The highest nozzle of an oil diffusion pump sits over a 152.4 mm chimney and turns its vapour, at about 230 °C and up to 2.4 mbar, down through a ring of 40 cm². It is held between two nuts on a central M12 rod, with its inner top face 13 mm above the chimney's rim when cold; three spacers on the chimney, their upper outer corners rounded to 5 mm, stand 7.6 mm out from the tube and 10 mm above the rim, and when hot they rise 2.5 mm nearer. A water-cooled cap encloses it without touching, with its brim 19 mm above the rim and an inner wall that widens from 148 mm in radius there to 165 mm at 71 mm below the rim, and 100 pumps a year each take one nozzle.

The throat comes first. Round a 76.2 mm radius, a collar of 84.2 mm leaves an 8 mm gap, and π × (84.2² − 76.2²) = 4,030 mm², the 40 cm² asked for. A 4 mm gap would pass only half. The same collar leaves the spacers 0.4 mm, so they keep the ring even.

The collar is 18 mm deep. With the top face 13 mm above the chimney's rim, it still overlaps the rim by 5 mm when cold. Below it a skirt flares at 30 degrees for 50 mm and sends the vapour down and outward. The lip's radius is 114 mm, about 47 mm from the cold cap.

The vapour pushes up with only 240 Pa × π × 0.084² = 5 N, so 1.5 mm stainless 304 is ample. I spin it as one open bell with a flat top for the nuts and a 13 mm hole for the rod.

The model, in CadQuery:

```python
"""Top jet, drawn upside down: the inside of its flat top lies on z = 0 and the skirt opens toward +z."""

from math import cos, radians, sin, tan
import cadquery as cq

JET_T, SPIN_R = 1.5, 4
THROAT = 8
COLLAR = 18
SKIRT = 50
FLARE = radians(30)
CHIMNEY_R = 76.2
ROD_HOLE = 13

# The shoulder, collar and flared skirt that turn the vapour down round the chimney
collar_r = CHIMNEY_R + THROAT
rim_r = collar_r + SKIRT * tan(FLARE)
rim_z = COLLAR + SKIRT

# Where the bend between collar and skirt starts and ends
bend = SPIN_R * tan(FLARE / 2)
bend_z = COLLAR - bend
flare_r, flare_z = collar_r + bend * sin(FLARE), COLLAR + bend * cos(FLARE)

# Sheet thickness, square to the skirt
dr, dz = JET_T * cos(FLARE), -JET_T * sin(FLARE)

result = (
    cq.Workplane("XZ")
    .moveTo(ROD_HOLE / 2, 0)
    .lineTo(collar_r - SPIN_R, 0)
    .tangentArcPoint((collar_r, SPIN_R), relative=False)
    .lineTo(collar_r, bend_z)
    .tangentArcPoint((flare_r, flare_z), relative=False)
    .lineTo(rim_r, rim_z)
    .lineTo(rim_r + dr, rim_z + dz)
    .lineTo(flare_r + dr, flare_z + dz)
    .tangentArcPoint((collar_r + JET_T, bend_z), relative=False)
    .lineTo(collar_r + JET_T, SPIN_R)
    .tangentArcPoint((collar_r - SPIN_R, -JET_T), relative=False)
    .lineTo(ROD_HOLE / 2, -JET_T)
    .close()
    .revolve(360, (0, 0, 0), (0, 1, 0))
)
```
